Sheet-steel end covers on a machine's bridge stand off from 3 mm steel plates, on six small supports per cover. Each support starts in a 6.2 mm hole in the plate, whose other side lies on granite at some of the holes, so nothing may stick out there. The inside of the cover is 30.5 mm from the plate's near face. An M4 screw holds the cover, and reaches 8.5 mm into the support. Someone may lean on the cover with 100 N in any direction, taken by one support alone. There are two covers per machine, which makes 1,440 supports a year.

Where the plate lies on the stone, nothing can be reached from behind, so the support becomes a permanent part of the plate: S235, turned from bar and welded on.

A spigot of 6 mm diameter drops into the hole and finds the position without a jig. It is 2.8 mm long in a 3 mm plate, so it ends 0.2 mm short of the granite. The shoulder behind it sets the height, with a body of 10 mm diameter and 30.5 mm length.

100 N at the cover makes 3.1 N m at the root. Even if the 6 mm spigot took all of that, it would see 146 MPa, below the steel's 235.

The M4 thread is 10 mm deep for the 8.5 mm of screw, and its drilled hole goes deeper so that the tap has room. The 10 mm body leaves 3 mm of wall round the thread.

The model, in CadQuery:

```python
"""Cap post."""

import cadquery as cq

SHEET = 1.5
WIDTH = 890
BRIDGE_X = 410
END_T = 3
CAP_POST_D, CAP_SPIGOT, CAP_POST_THREAD = 10, (6, 2.8), (4, 10)
PITCH = {2.5: 0.45, 3: 0.5, 4: 0.7, 5: 0.8, 6: 1, 8: 1.25, 10: 1.5, 14: 1.5, 16: 2}


def turned(profile):
    """The solid that a profile of (radius, z) sweeps about z."""
    return cq.Workplane("XZ").polyline(profile).close().revolve(360, (0, 0), (0, 1))


def tapped_hole(d, depth):
    """A thread at its major diameter; a blind one ends in its tap drill, three pitches deeper."""
    core, end = (d - PITCH[d]) / 2, depth + 3 * PITCH[d]
    tip = end + 0.6 * core
    return turned([(0, 0), (d / 2, 0), (d / 2, -depth), (core, -depth), (core, -end), (0, -tip)])


CAP_DEPTH = WIDTH / 2 - BRIDGE_X - END_T
POST_L = CAP_DEPTH - SHEET

post = (
    cq.Workplane("XY")
    .circle(CAP_POST_D / 2)
    .extrude(POST_L)
    .union(cq.Workplane("XY").circle(CAP_SPIGOT[0] / 2).extrude(-CAP_SPIGOT[1]))
    .cut(tapped_hole(*CAP_POST_THREAD).translate((0, 0, POST_L)))
)

result = post
```
